- This piece carries a stretch of size 35 profile rail on the side beam of a robot track. It must hold the rail straight and level.
- Datum: rail centre line, rail underside, middle of the 2,320 mm stretch. Outward is +x.
- Below: a cold-formed box section, its top at z = -25, reaching from x = -60 to +60. Its corners are rounded to 16 mm, so the top is flat only from x = -44 to +44.
- Rail: 34 wide, M8 x 30 screws every 80 mm, entering 13 mm below the rail.
- The rail is pushed outward by eccentric screws, M10 x 12, at x = -25.75 and y = ±200, ±600, ±1,000.
- Guide blocks, 70 wide, pass 7.5 mm above the rail's underside.
- Cover brackets fix to the outer side at z = -10 with M6 screws, at y = -875, -805, 125, 195 and 1,125. The brackets are 100 mm long, centred on y = -840, 160 and 1,160, and reach down to z = -22. The same piece must serve the opposite side of the bed, turned round.
- Load per block: 27 kN down in work; 49 kN down or 41 kN up in an emergency stop.
- 160 a year.

The rail copies whatever it lies on, so the seat must be finished after the last weld. I start from a sawn S235 flat, weld it to the beam and stress relieve the section. Then seat and shoulder are milled and ground together with the section's other seats.

The bar is 90 mm wide, from x = -40 to +50, which leaves room on the beam for a fillet weld on the inner side. The outer edge stands 6 mm beyond the beam's flat, over the rounded corner, and the gap of 1.2 mm there must be filled with a root run. The cover brackets end only 3 mm above the beam, too little for the outer weld to pass under them. That weld must therefore stop for 120 mm at each bracket along the bar, centred on it, and for the last 60 mm at the end that a bracket overlaps. It runs on past the spare M6 holes and right up to the other end. The shoulder starts at x = 17, the rail's outer edge, and rises 5 mm. That clears the passing blocks by 2.5 mm.

There are 25 mm of steel under the rail. The M8 and M10 threads are 15 mm deep with core holes to about 18 mm, so none breaks through.

The M6 holes in the side are repeated mirror-wise about the middle. One drilling pattern then fits both sides of the bed.

The part in CadQuery (millimetres):

```python
"""Long rail seat."""

import cadquery as cq

LENGTH = 16000
MODULE = 2000  # covers, skirts and rack guards come in this length
END_SECTION = 5680
SPLICES = [END_SECTION, LENGTH - END_SECTION]
PITCH = {5: 0.8, 6: 1, 8: 1.25, 10: 1.5, 12: 1.75, 16: 2, 20: 2.5}
CORE = {5: 4.2, 6: 5, 8: 6.8, 10: 8.5, 12: 10.2, 16: 14, 20: 17.5}
TAP_RUN_OUT = 2  # pitches of core hole under a blind thread
RAIL_X = 338  # middle of rail and beam
RAIL_Z = 270
RAIL_W = 34
RAIL_PITCH = 80
SEAT_IN, SEAT_OUT, SEAT_H, SHOULDER = 298, 388, 30, 5
SEAT_THREAD = 15
SEAT_ENDS = [0, MODULE, 2 * MODULE, SPLICES[0], LENGTH // 2, SPLICES[1], LENGTH - 2 * MODULE, LENGTH - MODULE, LENGTH]  # where one seat ends and the next begins, along the bed
LOCATOR_PITCH = 400
LOCATOR_HEAD = 17.5
LOCATOR_X = RAIL_X - (RAIL_W + LOCATOR_HEAD) / 2  # eccentric heads, turned until they press the rail against its shoulder
STRIP_SCREW_Y = 35
SUPPORTS = list(range(MODULE // 2, LENGTH, MODULE // 2))  # a strip is screwed at its ends and rests on the one between
SUPPORT_SCREW_Z = 260
SIDES = (1, -1)


def spans(ends):
    return list(zip(ends, ends[1:]))


def row(length, pitch):
    count = round(length / pitch)
    return [(k - (count - 1) / 2) * pitch for k in range(count)]


def within(stations, start, end):
    """The stations of a span, counted from its middle."""
    return [y - (start + end) / 2 for y in stations if start < y < end]


def either_way(stations):
    """Drilled from both ends, so that one piece serves both sides of the bed."""
    return sorted({s * y for y in stations for s in SIDES})


SUPPORT_SCREWS = [y + s * STRIP_SCREW_Y for y in SUPPORTS for s in SIDES]


def tap_blind(body, face, mouths, d, depth):
    return (
        body.copyWorkplane(face)
        .pushPoints(mouths)
        .hole(d, depth)
        .copyWorkplane(face)
        .pushPoints(mouths)
        .hole(CORE[d], depth + TAP_RUN_OUT * PITCH[d])
    )


def seat_holes(start, end):
    """Places of the rail screws and locating screws, and mouths for the cover supports."""
    rail = [(0, y) for y in row(end - start, RAIL_PITCH)]
    locators = [(LOCATOR_X - RAIL_X, y) for y in row(end - start, LOCATOR_PITCH)]
    side = [(y, SUPPORT_SCREW_Z - RAIL_Z) for y in either_way(within(SUPPORT_SCREWS, start, end))]
    return rail, locators, side


def seat(start, end):
    rail, locators, side = seat_holes(start, end)
    inner, outer, under = SEAT_IN - RAIL_X, SEAT_OUT - RAIL_X, SHOULDER - SEAT_H
    bar = (
        cq.Workplane("XZ")
        .polyline([(inner, under), (outer, under), (outer, SHOULDER), (RAIL_W / 2, SHOULDER), (RAIL_W / 2, 0), (inner, 0)])
        .close()
        .extrude((end - start) / 2, both=True)
    )
    top = cq.Workplane("XY")
    flank = cq.Workplane("YZ", origin=(outer, 0, 0))
    bar = tap_blind(bar, top, rail, 8, SEAT_THREAD)
    bar = tap_blind(bar, top, locators, 10, SEAT_THREAD)
    bar = tap_blind(bar, flank, side, 6, SEAT_THREAD)
    return bar


SEAT_SPANS = spans(SEAT_ENDS)

result = seat(*SEAT_SPANS[3])
```
